A robot's tool is turned by a link that swings round it. The link's middle always stays 44 mm from the tool axis. This part is fixed to the link and drives the tool's pinion. Datum: the link's middle, at its underside.

- Pinion: module 1, 29 teeth, 20° pressure angle, 7 mm wide, centred 2 mm above the datum.
- Link: 10 mm wide, 5 thick, with two 4.5 mm holes 28 mm apart on its centre line. Screw heads go on top.
- Seen from the link, the pinion travels 39° either side of square.
- A housing of 22.5 mm radius surrounds the pinion. Its opening reaches from 4 mm below the datum to 6 above.
- The tool needs 3 N m, reversing at every pick.
- Backlash must be adjustable to 0.04 mm, once for the whole stroke.
- Only a wipe of oil reaches the teeth. 100 a year.

A gear centred on the link's middle rolls round the pinion at a constant 44 mm. With module 1 that leaves 88 − 29 = 59 teeth on the full circle. Travel of 39° each way uses about 13 of them; I keep 17, so that whole teeth stay in mesh at both ends.

The teeth carry 3 N m / 14.5 mm = 207 N. They are 6 mm wide, from 1 mm below the datum to 5 above, which fits the housing's opening.

A lug 38 mm long and 5 thick lies under the link, with two M4 threads. The link's holes give about 0.25 mm either way, and a 0.5 mm gap at the rebate beside the link lets the part slide to set backlash. A full-height rib joins lug and teeth. Beyond it the underside is cut away to enter the housing.

It is milled from heat-treated 42CrMo4 bar, hobbed on the lug's seat, and its teeth are induction-hardened against wear under sparse oil.

The part in OpenSCAD (millimetres):

```openscad
// Sector. The lug's seat is z = 0.

$fn = 96;

LINK = 88;
WEB_TOP = 5;
SHIM_T = 0.5;
PIVOT_BEARING = [5, 7.6, 13, 4];  // 695: bore, inner ring, outside, width
MODULE = 1;
TEETH = 29;
PRESSURE = 20;
BACKLASH = 0.02;
FACE_W = 6;
SECTOR_CIRCLE = round(LINK / MODULE) - TEETH;
SECTOR_TEETH = 17;
// the sector's lug slides under the link in its screws' holes, which sets the backlash to 0.04
SECTOR_LINK_W = 10;
SECTOR_LUG_L = 38;
SECTOR_LUG_T = 5;
SECTOR_RIB = 10;
SECTOR_SCREW_GAP = 28;
SECTOR_Z = WEB_TOP + SHIM_T;  // height of the lug's seat in the robot's platform; the part itself is drawn with this seat at z = 0
MESH_Z = SECTOR_Z + PIVOT_BEARING[3] / 2;
eps = 0.01;

function polar(r, degrees) = [r * cos(degrees), r * sin(degrees)];

SECTOR_SCREWS = [for (way = [-1, 1]) [0, way * SECTOR_SCREW_GAP / 2]];

function tip_d(teeth) = MODULE * (teeth + 2);

// Half of a tooth's angle at radius r, on an involute flank.
function half_angle(r, pitch) =
    let (roll = acos(min(pitch * cos(PRESSURE) / r, 1)))
    ((PI * MODULE / 2 - BACKLASH) / (2 * pitch) + tan(PRESSURE) - tan(roll)) * 180 / PI - PRESSURE + roll;

// Involute teeth, the first on +x.
module gear_outline(teeth) {
    pitch = MODULE * teeth / 2;
    step = 360 / teeth;
    base = pitch * cos(PRESSURE);
    root = pitch - 1.25 * MODULE;
    tip = tip_d(teeth) / 2;
    foot = max(base, root);
    radii = [for (i = [0:10]) foot + (tip - foot) * i / 10];

    polygon([
        for (k = [0:teeth - 1])
            let (a = step * k)
            each concat(
                base > root ? [polar(root, a - half_angle(foot, pitch))] : [],
                [for (r = radii) polar(r, a - half_angle(r, pitch))],
                [polar(tip, a)],
                [for (i = [10:-1:0]) polar(radii[i], a + half_angle(radii[i], pitch))],
                base > root ? [polar(root, a + half_angle(foot, pitch))] : []
            )
    ]);
}

SECTOR_TOP = MESH_Z + FACE_W / 2 - SECTOR_Z;
SECTOR_SEAT = (SECTOR_LINK_W + 1) / 2;  // the rebate for the link, which leaves it room to be set

// About the link's middle, +x toward the pinion: a fan, and the lug under the link.
// The fan runs out past the teeth, whose outline trims it.
module sector_blank() {
    spread = 180 * SECTOR_TEETH / SECTOR_CIRCLE;
    back = -SECTOR_LINK_W / 2;
    side = SECTOR_LUG_L / 2;
    radius = 5;

    offset(r = radius) offset(delta = -radius)
        offset(r = -radius) offset(delta = radius)
            polygon([
                polar(LINK, spread),
                [side / tan(spread), side],
                [back, side],
                [back, -side],
                [side / tan(spread), -side],
                polar(LINK, -spread)
            ]);
}

module sector() {
    difference() {
        translate([0, 0, -SECTOR_LUG_T])
            linear_extrude(SECTOR_LUG_T + SECTOR_TOP)
                intersection() {
                    sector_blank();
                    gear_outline(SECTOR_CIRCLE);
                }
        translate([SECTOR_SEAT - LINK, -LINK / 2, 0])
            cube([LINK, LINK, SECTOR_TOP + eps]);
        translate([SECTOR_RIB, -LINK / 2, SECTOR_TOP - FACE_W - SECTOR_LUG_T])
            cube([LINK, LINK, SECTOR_LUG_T]);
        for (p = SECTOR_SCREWS)
            translate([p[0], p[1], -SECTOR_LUG_T - eps])
                cylinder(r = 4 / 2, h = SECTOR_LUG_T + SECTOR_TOP + 2 * eps);
    }
}

sector();
```
